Foundation plate for the welded head that carries two handles and a screen on a lifting mast.

Datum: mast axis, z = 0 on its top, x to the rear.
- Mast: 156 mm square, M8 threads at (±56, ±63).
- Two steel cheeks are welded on top, inner faces at y = ±72. A sheet is welded along the front at x = -78.
- Circuit board: M3 threads at (-69, ±45) and (-9, ±45).
- Earth stud: M5 thread at (27, 35).
- Cable bush for a 25 mm hole at (52, 0).
- A rear cover is held by M4 screws along x, at y = ±30, z = 4. Cover and heads need 4 mm inside the mast's outline.

Hands load the joint with 550 N m fore and aft. Indoors. Quantity: 250 a year.

The plate passes 550 N m from the cheeks to four M8 screws. The rows are 112 mm apart, so each screw pulls 550 / 0.112 / 2 = 2.5 kN. It acts 9 mm from the cheek's face. Over a 30 mm width of 8 mm plate that bends to about 70 MPa, which S235 carries and which welds easily.

The outline is laser cut, 156 mm wide. It stops at x = 74, so that the cover and its screw heads stay within the mast's outline. Corners have a 2 mm radius.

The mast screws pass 9 mm holes. Board and earth threads are tapped straight into the plate, so nothing loose lies beneath. The 8 mm thickness also leaves 2 mm of steel on each side of the two M4 threads in the rear edge. Holes are drilled in a jig.

The model, in CadQuery:

```python
"""Head plate. Round the mast's axis."""

import cadquery as cq

MAST_X = 708
MAST = 156
MAST_PORT = (56, 63)
HEAD_T = 8
HEAD_COVER_T = 1.5
HEAD_CABLE_X = 52
HEAD_COVER_Y = 30
BUSH_D = 25
HEAD_EARTH_AT = (27, 35)
SENSOR_BOARD = (100, 70)
BOARD_EDGE = 5
HEAD_BOARD_X = 669
PITCH = {3: 0.5, 4: 0.7, 5: 0.8, 6: 1, 8: 1.25, 10: 1.5, 12: 1.75, 16: 2}
CLEAR = {3: 3.4, 4: 4.5, 5: 5.5, 6: 6.6, 8: 9, 10: 11, 12: 13.5}


def both(x, y):
    return [(x, y), (x, -y)]


def four(x, y):
    return [(x, y), (-x, y), (-x, -y), (x, -y)]


def tapped(places, size, depth):
    """A blind thread; its core hole runs three pitches further."""
    thread = places.circle(size / 2).extrude(-depth)
    core = places.circle(round(size - PITCH[size], 1) / 2).extrude(-(depth + 3 * PITCH[size]))
    return thread.union(core)


def board_holes(board):
    return four(board[0] / 2 - BOARD_EDGE, board[1] / 2 - BOARD_EDGE)


MAST_PORTS = four(*MAST_PORT)
HEAD_BACK_X = MAST_X + MAST / 2 - HEAD_COVER_T - 2.5  # the cover and its screw heads stay inside the mast's outline

back = HEAD_BACK_X - MAST_X
plate = (
    cq.Workplane("XY", origin=(-MAST / 2, 0, 0))
    .box(MAST / 2 + back, MAST, HEAD_T, centered=(False, True, False))
    .edges("|Z")
    .fillet(2)
)

board = [(HEAD_BOARD_X - MAST_X + y, x) for x, y in board_holes(SENSOR_BOARD)]
for points, d in ((MAST_PORTS, CLEAR[8]), ([(HEAD_CABLE_X, 0)], BUSH_D), (board, 3), ([HEAD_EARTH_AT], 5)):
    plate = plate.cut(cq.Workplane("XY").pushPoints(points).circle(d / 2).extrude(HEAD_T))

cover_screws = cq.Workplane("YZ", origin=(back, 0, HEAD_T / 2)).pushPoints([(y, 0) for _, y in both(back, HEAD_COVER_Y)])
plate = plate.cut(tapped(cover_screws, 4, 9))

result = plate
```
